We need the fixed foot of a seat slide: 24,000 a year, the same piece on both sides of the seat. Datum: the slide's middle line, on the vehicle's mounting plane; x forward.

- Vehicle bolts, M8: (-59.5, -58), (-59.5, 0), (262, -35).
- A fixed rail 38.4 mm wide lies on top, from x -46 to 293. It has holes for 5 mm rivets on the middle line, at x -37.5 and 270.
- A 10 mm release rod runs along y 27.8, z 1.2. Three 3 mm bearing plates are fixed to your part at x 37.5, 125.5 and 294.5. From x 43 to 84, and from 92.2 to 123.7, the rod carries parts 16.4 mm across.
- You may go 10 mm below the plane, away from the bolts.
- The front edge of the moving frame's rear bar, z 27 to 29.5, must be stopped at x 11.5. It can be met at 20 to 25 mm either side of the middle.

One roller can press down with 1,284 N, and the locked side takes 2,000 N fore and aft. Rain and mud reach it.

One pressing in 2 mm S355 does all of this: formed, lanced, trimmed and pierced. At this number the dies are justified, and one shape for both sides needs one set.

The flat floor carries the rail. On one side a half-round saddle, 16 mm high, gives the rear part depth against bending and leads out to the outer ear. On the other side a gutter hangs 8 mm down for the rod. Parts 16.4 mm across reach z = -7, below the gutter floor's top at -6, so windows are cut there. Two window edges and the front edge also locate the three bearings.

Two tabs are lanced upward, 1 mm clear of the rail on each side. They peak at z = 31, so they catch the full height of the frame's edge at x = 11.5.

The ears have 10 mm holes and the foot a 9 mm one. Two countersunk holes on the middle line take rivets for the rail, flush underneath.

Bare S355 would rust in the rain and mud, so the part is painted once the rail and the bearings are fixed to it.

The model, in CadQuery:

```python
"""Base."""

import math

import cadquery as cq

BOLT_HOLE = 9
BASE_T, BASE_R = 2, 2
BASE_REAR, BASE_FRONT = -68, 293
SADDLE_Y, SADDLE_H, SADDLE_R, SADDLE_FRONT, SADDLE_EDGE = (-46.5, -22), 16, 8, 119, -57
GUTTER_Y, GUTTER_DEPTH, GUTTER_TOP, GUTTER_REAR = (20.2, 45), 8, 12.5, -52
EAR_X, EAR_Y, EAR_HOLE, EAR_R = -59.5, (-58, 0), 10, 9.5  # ISO 273 coarse, for M8; the moving frame's rail passes over the inner bolt
FOOT_X, FOOT_EDGE, FOOT_HOLE = (194, 219), -44.5, (262, -35)
WINDOWS, WINDOW_Y, WINDOW_TOP = ((36, 87), (92, 127), (200, 234)), (14.5, 34), -1.5
STOP_X, STOP_REAR, STOP_FRONT, STOP_PEAK = 11, -14, 26, (16, 31)  # the rear crossmember's edge, and the two tabs that it meets
LANCE_X = (STOP_REAR - 2.5, STOP_FRONT + 2.5)  # the openings that these tabs are lanced from
SADDLE_CUT = ((LANCE_X[0], -17.5), (LANCE_X[0], -42.4, 6), (9, -42.4, 3), (15, -44.7, 5), (LANCE_X[1], -39.5, 4), (LANCE_X[1], -17.5))
FLOOR_CUT = ((LANCE_X[0], 23), (LANCE_X[0], -6, 3), (9, -6, 2), (10, -12.5, 2), (17, -12.5, 3), (LANCE_X[1], -7, 3), (LANCE_X[1], 23))
RAIL_T = 2
OVERRUN = 0.5
ROLLER_D = 21
RAIL_TOP = BASE_T + 2 * RAIL_T + ROLLER_D
RIVET_D = 5
RIVET_SINK = 1.2
RIVET_X, RIVET_HOLE = (-37.5, 270), RIVET_D + 0.2  # the rear one keeps the rollers from creeping out
BASE_HOLES = [*[(EAR_X, y, EAR_HOLE) for y in EAR_Y], (*FOOT_HOLE, BOLT_HOLE)]


def outline(plane, *corners):
    """A closed outline of (x, y) corners; a third number rounds that corner."""
    points = [cq.Vector(*c[:2]) for c in corners]
    wire = cq.Workplane(plane) if isinstance(plane, str) else plane
    for i, (corner, p) in enumerate(zip(corners, points)):
        r = corner[2] if len(corner) > 2 else 0
        back = (points[i - 1] - p).normalized()
        ahead = (points[(i + 1) % len(points)] - p).normalized()
        half = back.getAngle(ahead) / 2
        start = p + back * (r / math.tan(half)) if r else p
        wire = wire.lineTo(start.x, start.y) if i else wire.moveTo(start.x, start.y)
        if r:
            middle = p + (back + ahead).normalized() * (r / math.sin(half) - r)
            wire = wire.threePointArc(middle, p + ahead * (r / math.tan(half)))
    return wire.close()


def section(plane, t, radius, *middle):
    """The section of sheet t thick that is bent at right angles along a middle line, with inside radii."""
    radii = radius if isinstance(radius, list) else [radius] * (len(middle) - 2)
    points = [cq.Vector(*p) for p in middle]
    normals = [cq.Vector(a.y - b.y, b.x - a.x).normalized() for a, b in zip(points, points[1:])]
    bends = list(zip(normals, normals[1:]))
    offsets = [normals[0], *[m + n for m, n in bends], normals[-1]]
    turns = [m.cross(n).z for m, n in bends]

    def face(s):
        rounds = [0, *[r if s * turn > 0 else r + t for r, turn in zip(radii, turns)], 0]
        return [(p.x + s * o.x * t / 2, p.y + s * o.y * t / 2, r) for p, o, r in zip(points, offsets, rounds)]

    return outline(plane, *face(1), *reversed(face(-1)))


def base_line():
    """The middle line of the base's section, from the saddle's ear to the gutter's rim, and its inside radii."""
    h = BASE_T / 2
    outer, inner, fall, rise = SADDLE_Y[0] + h, SADDLE_Y[1] - h, GUTTER_Y[0] + h, GUTTER_Y[1] - h
    return [BASE_R, SADDLE_R, SADDLE_R] + [BASE_R] * 4, [(EAR_Y[0] - EAR_R, h), (outer, h), (outer, SADDLE_H - h), (inner, SADDLE_H - h), (inner, h),
                                                          (fall, h), (fall, h - GUTTER_DEPTH), (rise, h - GUTTER_DEPTH), (rise, GUTTER_TOP)]


def window(x0, x1):
    """A window in the gutter, from above."""
    return [(x0, WINDOW_Y[0], BASE_T), (x1, WINDOW_Y[0], BASE_T), (x1, WINDOW_Y[1]), (x0, WINDOW_Y[1])]


def lances():
    """The openings in the saddle and in the floor, and the stop tabs that rise from them on both sides of the rail.
    The rear crossmember passes over the tabs' shoulders and meets their peaks."""
    h, bend, shoulder, face = BASE_T / 2, BASE_R + BASE_T, RAIL_TOP - 1.5, STOP_X + OVERRUN
    outer, inner = -GUTTER_Y[0] - h, GUTTER_Y[0] + h  # the inner one is the gutter's wall, run on
    openings = [
        outline("XY", *SADDLE_CUT).extrude(SADDLE_H),
        outline(cq.Workplane("XY", origin=(0, 0, BASE_T - bend)), *FLOOR_CUT).extrude(bend),
    ]
    tabs = [
        section(cq.Workplane("YZ", origin=(STOP_REAR, 0, 0)), BASE_T, BASE_R,
                (SADDLE_CUT[0][1], h), (outer, h), (outer, bend + 1)).extrude(STOP_FRONT - STOP_REAR)
    ]
    for y, root in ((outer, bend), (inner, BASE_T - bend)):
        tabs.append(
            outline(cq.Workplane("XZ", origin=(0, y, 0)), (STOP_REAR, root), (STOP_FRONT, root), (STOP_FRONT, RAIL_TOP, 2), (*STOP_PEAK, 2),
                    (face, STOP_PEAK[1], 1), (face, shoulder, 1), (STOP_REAR, shoulder, 1.5)).extrude(h, both=True)
        )
    return openings, tabs


radii, line = base_line()
ear, edge = EAR_Y[0] - EAR_R, SADDLE_Y[1] + BASE_R + 1
openings, tabs = lances()

sheet = section(cq.Workplane("YZ", origin=(BASE_REAR, 0, 0)), BASE_T, radii, *line).extrude(BASE_FRONT - BASE_REAR)
blank = outline("XY", (BASE_FRONT, GUTTER_Y[1]), (GUTTER_REAR, GUTTER_Y[1]), (GUTTER_REAR, GUTTER_Y[0] - BASE_R - 1, 1), (BASE_REAR, 9, 9),
                (BASE_REAR, ear, 9), (-54, ear, 9), (-45, SADDLE_EDGE, 10), (SADDLE_FRONT, SADDLE_EDGE, 3), (SADDLE_FRONT, edge, 1),
                (BASE_FRONT, edge)).extrude(2 * SADDLE_H, both=True)
foot = outline("XY", (FOOT_X[0], 0), (FOOT_X[0], edge), (FOOT_X[1], FOOT_EDGE, 6), (BASE_FRONT, FOOT_EDGE, 6), (BASE_FRONT, 0)).extrude(BASE_T)
base = sheet.intersect(blank).union(foot)

for x0, x1 in WINDOWS:
    base = base.cut(outline("XY", *window(x0, x1)).extrude(SADDLE_H, both=True))
    base = base.cut(outline("XZ", (x0, WINDOW_TOP, 2.4), (x1, WINDOW_TOP, 2.4), (x1, -GUTTER_DEPTH), (x0, -GUTTER_DEPTH)).extrude(GUTTER_Y[1], both=True))
for opening in openings:
    base = base.cut(opening)
for tab in tabs:
    base = base.union(tab)

for x, y, d in BASE_HOLES:
    base = base.copyWorkplane(cq.Workplane("XY", origin=(0, 0, BASE_T))).pushPoints([(x, y)]).hole(d)

# the rivets are sunk from below
underside = cq.Workplane(cq.Plane(origin=(0, 0, 0), xDir=(1, 0, 0), normal=(0, 0, -1)))
base = base.copyWorkplane(underside).pushPoints([(x, 0) for x in RIVET_X]).cskHole(RIVET_HOLE, RIVET_HOLE + 2 * RIVET_SINK, 90)

result = base
```
